The lower deck of an eight-rotor aircraft's hub also shares out battery power, through two XT90 inlets, eight XT60 motor outlets, an XT60 camera outlet, throttle headers, a three-pin header where the gear signal comes in, and a latched three-pin outlet for the leg controller. From its centre, nose toward -y, arm stations lie at 22.5 + 45k degrees, each with M3 screws at radius 95 on its centreline and at radii 172.5 and 184.5, 16 mm to either side; between these an arm's 21 mm wide tail swings through the deck from radius 176.8 outward, and the arm's seats end at radius 189. Leg frames hang from M3 screws at x ±100 and ±136, y ±16, the controller stands on M2.5 screws at (-28, -86.5), (-11.5, -121.5) and (-48, -102), each arm loads the deck in its plane with 250 N and each leg with 285 N, and 200 are needed a year.

The deck has to be structure and circuit at once, so it is a 2 mm FR4 circuit board, routed and drilled by the board maker. A disc of radius 168 carries eight tabs, 41 mm wide, out to radius 189 under the arm seats. Blends of radius 12 lead the arm loads from tab to disc. Each tab is notched 23 mm wide from radius 174.5, which leaves the tail 1 mm at each side and 2.3 mm at its tip.

Seven windows between the stations, from radius 40 to 85, take out mass. The nose sector has none, because the two battery inlets lie there. A 22 mm centre hole and three 24 x 8 slots each at nose and tail complete the outline. M3 holes are 3.2 mm and M2.5 holes 2.7 mm. Each power connector gets two round holes for its legs and two narrow slots for its tabs, and header pins get 1 mm holes.

The model, in FreeCAD:

```python
"""Power plate."""

import math
import FreeCAD as App
import Part
from FreeCAD import Vector

ARMS, FIRST_ARM = 8, -112.5  # the first two arms are the red nose pair
BOARD_T = 2
BOARD_R = 168
BOARD_BLEND = 12
TAB_R = 189
TAB_W = 41
STANDOFF_R = 95
BOARD_HOLE_D = 22
BOARD_WINDOW_FROM, BOARD_WINDOW_TO, BOARD_WINDOW_NARROW, BOARD_WINDOW_WIDE = 40, 85, 10, 36
TIE_SLOT_Y, TIE_SLOT_PITCH, TIE_SLOT_L, TIE_SLOT_W = 124, 20, 24, 8
SEAT_T, SEAT_Y = 8, 16
SEAT_FOOT_SCREW_R = (172.5, 184.5)
WASHER_T = 0.8
WAVE_GAP = 0.7
KNUCKLE_W = 2 * (SEAT_Y - WASHER_T - WAVE_GAP) - SEAT_T
TAIL_NOTCH_R, TAIL_NOTCH_W = 174.5, KNUCKLE_W + 2  # the tail swings through the power plate's tab
BAR_X = (100, 136)
BAR_SCREW_Y = 16
PIN_PITCH = 2.54
PIN_HOLE = 1
XT60 = dict(pitch=7.2, leg=2.7, tab=(6, 6.75, 1.7))  # XT60PW-F: the live side is female
XT90 = dict(pitch=10.9, leg=3.8, tab=(9.4, 9.45, 1.4))  # XT90PW-M, for the female plug of a battery
TAB_SLOT_W = 0.6
BOARD_SCREW_HOLE = 3.2
CAMERA_OUT = (84, 84, 45)  # a fused outlet under the plate, for a camera and a voltage sensor
SOCKET_R, INLET_X, INLET_Y = 126, 13, -35
THROTTLE_R, THROTTLE_ANGLE, MAIN_HEADER_Y = 154, 13.5, -157
GEAR_OUT, GEAR_IN = (-87, -104, 45), (-104, -87, 45)
CONTROLLER = (-26, -104)
CONTROLLER_EARS = ((-2, 17.5), (14.5, -17.5), (-22, 2))
CONTROLLER_HOLE = 2.7
FIT_PITCH = 3
FIT_HOLE = 1.02
FIT_STUDS = ((-1.96, 6), (-1.96, -6))
FIT_STUD_HOLE = 1.27
SIDES = (1, -1)  # right, left


def polar(radius, angle, origin=(0, 0)):
    return origin[0] + radius * math.cos(math.radians(angle)), origin[1] + radius * math.sin(math.radians(angle))


ARM_ANGLES = [FIRST_ARM + 360 / ARMS * k for k in range(ARMS)]
STANDOFFS = [polar(STANDOFF_R, a) for a in ARM_ANGLES]
SEAT_FOOT_SCREWS = [polar(s * SEAT_Y, a + 90, polar(r, a)) for a in ARM_ANGLES for s in SIDES for r in SEAT_FOOT_SCREW_R]
BAR_SCREWS = [(s * x, j * BAR_SCREW_Y) for s in SIDES for x in BAR_X for j in SIDES]
CONTROLLER_SCREWS = [(CONTROLLER[0] + x, CONTROLLER[1] + y) for x, y in CONTROLLER_EARS]


def prism(paths, bottom, height):
    """Extrude a closed profile of lines (two points) and arcs (three points)."""
    edges = []
    for path in paths:
        points = [Vector(x, y, bottom) for x, y in path]
        curve = Part.Arc(*points) if len(points) == 3 else Part.LineSegment(*points)
        edges.append(curve.toShape())
    return Part.Face(Part.Wire(edges)).extrude(Vector(0, 0, height))


def holes(places, diameter):
    return [Part.makeCylinder(diameter / 2, BOARD_T + 2, Vector(x, y, -1)) for x, y in places]


def slot(x, y, angle, length, width):
    r = width / 2
    h = length / 2 - r
    shape = prism([
        [(-h, -r), (h, -r)],
        [(h, -r), (h + r, 0), (h, r)],
        [(h, r), (-h, r)],
        [(-h, r), (-h - r, 0), (-h, -r)],
    ], -1, BOARD_T + 2)
    shape.Placement = App.Placement(Vector(x, y, 0), App.Rotation(Vector(0, 0, 1), angle))
    return shape


def tabbed_disc(radius, blend, corner=1):
    """The disc with its notched tabs, all corners rounded."""
    side, notch = TAB_W / 2, TAIL_NOTCH_W / 2
    blend_x = math.sqrt((radius + blend) ** 2 - (side + blend) ** 2)
    blend_angle = math.degrees(math.atan2(side + blend, blend_x))
    tip, root = TAB_R - corner, TAIL_NOTCH_R + corner
    # left half of a tab along +x, from the rim to the bottom of the notch
    half = [
        [polar(radius, blend_angle), polar(blend, blend_angle / 2 - 135, (blend_x, side + blend)), (blend_x, side)],
        [(blend_x, side), (tip, side)],
        [(tip, side), polar(corner, 45, (tip, side - corner)), (TAB_R, side - corner)],
        [(TAB_R, side - corner), (TAB_R, notch)],
        [(TAB_R, notch), (root, notch)],
        [(root, notch), polar(corner, 135, (root, notch - corner)), (TAIL_NOTCH_R, notch - corner)],
    ]
    pitch = 360 / ARMS
    tab = [[(x, -y) for x, y in path] for path in half]
    tab.append([(TAIL_NOTCH_R, corner - notch), (TAIL_NOTCH_R, notch - corner)])
    tab += [path[::-1] for path in reversed(half)]
    tab.append([polar(radius, a) for a in (blend_angle, pitch / 2, pitch - blend_angle)])
    return prism([[polar(y, a + 90, polar(x, a)) for x, y in path] for a in ARM_ANGLES for path in tab], 0, BOARD_T)


def pin_row(x, y, angle, count=3, pitch=PIN_PITCH):
    """The pins of a header whose row lies square to the heading."""
    return [polar((n - (count - 1) / 2) * pitch, angle + 90, (x, y)) for n in range(count)]


SOCKETS = [(*polar(SOCKET_R, a), a) for a in ARM_ANGLES]
INLETS = [(s * INLET_X, INLET_Y, -90) for s in SIDES]
HEADERS = [*[(*polar(THROTTLE_R, a + THROTTLE_ANGLE), a + THROTTLE_ANGLE - 90) for a in ARM_ANGLES], GEAR_IN]
MAIN_COLUMNS = [(x, y, 180) for x, y in pin_row(0, MAIN_HEADER_Y, -90, ARMS)]
BOARD_SCREWS = [*STANDOFFS, *SEAT_FOOT_SCREWS, *BAR_SCREWS]


def power_plate_outline():
    """Rim, windows and slots; the nose has no window."""
    disc = tabbed_disc(BOARD_R, BOARD_BLEND)
    corners = [
        (BOARD_WINDOW_FROM, -BOARD_WINDOW_NARROW / 2),
        (BOARD_WINDOW_TO, -BOARD_WINDOW_WIDE / 2),
        (BOARD_WINDOW_TO, BOARD_WINDOW_WIDE / 2),
        (BOARD_WINDOW_FROM, BOARD_WINDOW_NARROW / 2),
    ]
    window = prism(list(zip(corners, corners[1:] + corners[:1])), -1, BOARD_T + 2)
    window = window.makeFillet(4, [e for e in window.Edges if e.BoundBox.ZLength > 1])
    cutters = holes([(0, 0)], BOARD_HOLE_D)
    cutters += [window.rotated(Vector(0, 0, 0), Vector(0, 0, 1), 360 / ARMS * k - 90) for k in range(1, ARMS)]
    cutters += [slot(n * TIE_SLOT_PITCH, s * TIE_SLOT_Y, 90, TIE_SLOT_L, TIE_SLOT_W) for n in (-1, 0, 1) for s in SIDES]
    return disc.cut(cutters)


board = power_plate_outline()
cutters = holes(BOARD_SCREWS, BOARD_SCREW_HOLE)
cutters += holes(CONTROLLER_SCREWS, CONTROLLER_HOLE)
for places, kind in (([*SOCKETS, CAMERA_OUT], XT60), (INLETS, XT90)):
    cutters += holes([polar(s * kind["pitch"] / 2, a + 90, (x, y)) for x, y, a in places for s in SIDES], kind["leg"])
    ahead, aside, length = kind["tab"]
    cutters += [slot(*polar(s * aside, a + 90, polar(ahead, a, (x, y))), a, length, TAB_SLOT_W) for x, y, a in places for s in SIDES]
cutters += holes([pin for place in HEADERS + MAIN_COLUMNS for pin in pin_row(*place)], PIN_HOLE)
cutters += holes(pin_row(*GEAR_OUT, pitch=FIT_PITCH), FIT_HOLE)
cutters += holes([polar(y, GEAR_OUT[2] + 90, polar(x, GEAR_OUT[2], GEAR_OUT[:2])) for x, y in FIT_STUDS], FIT_STUD_HOLE)
board = board.cut(cutters)

result = board
Part.show(result)
```
